Design the removable lid of a filter housing in a cooling unit. Three housings per unit make 900 lids a year.

The lid's sealing face is the datum:

- It closes a DIN 32676 ferrule, 155 across, with a bore of 133.7. The standard clamp needs a rim 5.6 thick with a back sloping at 20°, and has 145.7 free inside it.
- The gasket is 2 thick when squeezed and has a 3 mm bead on a 146 circle.
- The filter element's stem ends 8 inside the datum. The lid must keep the element from creeping more than 3 off its seat.
- A bow handle, 90 between its legs, is welded on top.
- Pressure: up to 10 bar.
- Contents: water, or water with 25% glycol.

The ferrule standard sets the edge; the middle is mine. I turn the lid from 304 stainless, which suits both liquids and takes the welded handle, and cut the bead's groove into its face.

Behind the sloping rim the lid rises as a 139.7 disc to 12 thick, which leaves 3 all round inside the clamp. Below the face a spigot, 133.2 across and 6 deep, enters the bore with 0.25 of play, so the lid centres itself before the clamp closes. The spigot also ends 2 from the element's stem and stops it creeping off.

At 10 bar the force inside the bead is 1.0 x π/4 x 146² = 16.7 kN. Taken as a plate 12 thick with free edges, the lid sees 1.24 x 1.0 x 73² / 12² = 46 MPa, and the spigot makes the middle thicker still. The top edge is chamfered by 1 for the hands.

CAD program (OpenSCAD, mm):

```openscad
// Filter lid.

$fn = 96;
FN_LARGE = 360;  // facets round the lid

SHELL = 139.7;
LID_FLANGE = 155;
LID_T = 12;
CONE = 20;
// DIN 32676 ferrule 155, with the groove for the gasket's bead
LID_RIM = 5.6;
LID_GROOVE = [146, 3];
LID_SPIGOT = [133.2, 6];

cone_height = LID_RIM + (LID_FLANGE - SHELL) / 2 * tan(CONE);

LID_PROFILE = [
    [LID_FLANGE / 2, 0],
    [LID_FLANGE / 2, LID_RIM],
    [SHELL / 2, cone_height],
    [SHELL / 2, LID_T - 1],
    [SHELL / 2 - 1, LID_T]
];
SPIGOT_PROFILE = [
    [LID_SPIGOT[0] / 2 - 1, -LID_SPIGOT[1]],
    [LID_SPIGOT[0] / 2, 1 - LID_SPIGOT[1]],
    [LID_SPIGOT[0] / 2, 0]
];

module face() {
    polygon(concat([[0, -LID_SPIGOT[1]]], SPIGOT_PROFILE, LID_PROFILE, [[0, LID_T]]));
}

module groove() {
    translate([LID_GROOVE[0] / 2, 0])
        circle(d = LID_GROOVE[1], $fn = 96);
}

rotate_extrude($fn = FN_LARGE)
    difference() {
        face();
        groove();
    }
```
